In a belt drive, a fixed axle stands on the front of a 6 mm plate and is held from behind by an M6 x 30 cap screw, which enters a 12 mm deep thread in the axle's end. The screw passes a slot, 6.6 mm wide and 9.6 mm long, in which the axle slides to tension its belts. This part goes between screw head and plate and must bear on both sides of the slot wherever the axle stands. The belts pull the axle sideways with about 50 N, 34 mm in front of the plate. The drive works outdoors, and five are needed a year.

The screw sets the thickness. Of its 30 mm, 6 go through the plate, and no more than 12 may enter the axle, so the block must be at least 12 mm thick. At 15 mm the screw has 9 mm of thread, one and a half diameters, and does not bottom.

The outline is 36 x 22 mm. With the axle at one end of the slot, the other end lies 6.3 mm from the screw; the block reaches at least 11 mm, so it always bridges the slot.

One 6.6 mm hole clears the screw. Laser-cut 6061 plate, tumbled, needs no milling and does not rust in the dew.

CAD program (build123d, mm):

```python
"""Axle block."""

from collections import namedtuple
from build123d import *

Bore = namedtuple("Bore", "at along d depth tap thread ream through", defaults=(0, 0, False, True))
CLEARANCE = {3: 3.4, 4: 4.5, 5: 5.5, 6: 6.6, 8: 9, 10: 11, 12: 13.5}
DOWN, UP = (0, 0, -1), (0, 0, 1)
ON_BASE = (Align.CENTER, Align.CENTER, Align.MIN)


def plain(points, d, depth, along=DOWN, through=True, ream=False):
    return [Bore(at, along, d, depth, ream=ream, through=through) for at in points]


def drill(holes):
    """Cuts the holes into the part being built; blind ones end in the drill's point."""
    for hole in holes:
        mouth = Plane(hole.at, z_dir=hole.along)
        with Locations(mouth):
            Cylinder(hole.d / 2, hole.depth, align=ON_BASE, mode=Mode.SUBTRACT)
            if hole.tap:
                Cylinder(hole.tap / 2, hole.thread, align=ON_BASE, mode=Mode.SUBTRACT)
        if not hole.through:
            with Locations(mouth.offset(hole.depth)):
                Cone(hole.d / 2, 0, 0.3 * hole.d, align=ON_BASE, mode=Mode.SUBTRACT)


def oblong(w, h, r, holes=(), d=0):
    with BuildSketch() as outline:
        RectangleRounded(w, h, r)
        if holes:
            with Locations(*holes):
                Circle(d / 2, mode=Mode.SUBTRACT)
    return outline.sketch


AXLE_BLOCK, AXLE_BLOCK_T = (36, 22), 15
AXLE_BLOCK_HOLES = plain([(0, 0, AXLE_BLOCK_T)], CLEARANCE[6], AXLE_BLOCK_T)


def axle_block_outline():
    return oblong(*AXLE_BLOCK, 2)


outline = axle_block_outline()
thickness = AXLE_BLOCK_T
holes = AXLE_BLOCK_HOLES
edge_break = 0
sides = (UP, DOWN)

with BuildPart() as piece:
    extrude(outline, amount=thickness, dir=UP)
    if edge_break:
        chamfer([edge for side in sides for edge in piece.faces().sort_by(Axis((0, 0, 0), side))[-1].outer_wire().edges()], edge_break)
    drill(holes)

result = piece.part
```
